- A small robot arm keeps its gripper level by two rods. This part sits at the elbow and passes the levelling from one rod to the other.
- Datum: the elbow axis, x forward, z up. The part keeps this attitude while the arm moves.
- Elbow: an M3 screw fixed in the upper arm, on which the part must turn free.
- Forearm rod: pivot at x 7.5, z 14.5, on the inner face. Upper-arm rod: pivot at x -36, z 19, on the outer face.
- Both rods are 8 mm wide and 3 mm thick, with 3.2 mm holes. They turn on M3 screws that this part must hold fast.
- The two rods run in layers 3.4 mm apart, and the part lies between them.
- Forces: up to 2.5 N in the forearm rod and 1.2 N in the other.
- Indoor use, by pupils. 2,000 a year.

With forces of a few newtons, the part only has to keep three pivots in place. It is laser-cut from 3 mm acrylic, which leaves 0.2 mm to the rod on each side.

The hole at the elbow is 3.2 mm, free on its screw. The other two are 2.6 mm, so that each M3 screw cuts its own thread and stays locked while its rod turns. No nut stands out into the neighbouring layers.

The elbow's boss has a radius of 6 mm, because both rods' forces meet there. The other two have 4.2 mm, a little more than the rods' own ends.

Hollow arcs of 40, 75 and 60 mm radius join the bosses. They run smoothly into the rounds, so there is no sharp inner corner from which acrylic could crack, and they take away sheet that would only add weight at the elbow.

CAD program (CadQuery, mm):

```python
"""Elbow plate. Three bosses joined by hollow arcs.

Drawn lying flat, the elbow axis at the origin: y here is the brief's z, and the thickness runs along z from the inner face (z = 0) to the outer.
"""

import math
import cadquery as cq

SHEET = 3
PILOT = 2.6
PIVOT_HOLE = 3.2
REAR_PIVOT, FRONT_PIVOT = cq.Vector(-36, 19), cq.Vector(7.5, 14.5)  # the short sides of the levelling parallelograms

bosses = [(cq.Vector(0, 0), 6), (FRONT_PIVOT, 4.2), (REAR_PIVOT, 4.2)]
hollows = (40, 75, 60)
touches = []
for (a, ra), (b, rb), r in zip(bosses, bosses[1:] + bosses[:1], hollows):
    span = (b - a).Length
    lean = math.acos(((ra + r) ** 2 + span ** 2 - (rb + r) ** 2) / (2 * (ra + r) * span))
    angle = math.atan2(b.y - a.y, b.x - a.x) - lean
    centre = a + cq.Vector(math.cos(angle), math.sin(angle)) * (ra + r)
    touches.append([centre + (p - centre).normalized() * r for p in (a, (a + b) * 0.5, b)])

middle = sum((c for c, _ in bosses), cq.Vector()) * (1 / 3)
start = touches[-1][2]
outline = cq.Workplane("XY").moveTo(start.x, start.y)
for (centre, r), (first, mid, last) in zip(bosses, touches):
    away = centre - middle
    outline = (
        outline
        .threePointArc(centre + away.normalized() * r, first)
        .threePointArc(mid, last)
    )

result = (
    outline.close()
    .pushPoints([(0, 0)]).circle(PIVOT_HOLE / 2)
    .pushPoints([FRONT_PIVOT, REAR_PIVOT]).circle(PILOT / 2)
    .extrude(SHEET)
)
```
